Heat from a small optical module, up to 0.8 W, has to cross from its circuit board to its metal case, which may itself be at 70 °C. The case offers a nest 6.5 mm square and 0.5 deep, centred under the board's hot area. From the nest's floor to the board is 1.2 mm, and this varies by 0.1 either way with the board's thickness. The part must also press the board lightly against supports on its far side, for the life of the module. 200,000 a year.

The gap varies, so the piece must be soft: silicone sheet filled with ceramic, at 6 W/m K. It is die cut from stock, 6 mm square with 0.5 mm corners, which leaves 0.25 mm a side for laying it in the nest.

The thickness follows from the gap. A 1.5 mm sheet is squeezed 20% at 1.2 mm, 13% at 1.3 and 27% at 1.1, so it always touches and always presses. A 1.25 mm sheet would lose contact at 1.3.

With heat spread over the whole face, 0.0012 / (6 × 0.000036) = 5.6 K/W, or 4.4 K at 0.8 W. A hot spot will cost more, which is to be measured.

The model, in CadQuery:

```python
"""Thermal pad."""

import cadquery as cq

PAD_W = 6
PAD_T = 1.5
PAD_R = 0.5
length = PAD_W
width = PAD_W
thickness = PAD_T
r = PAD_R

result = (
    cq.Workplane("XY")
    .box(length, width, thickness, centered=(True, True, False))
    .edges("|Z")
    .fillet(r)
)
```
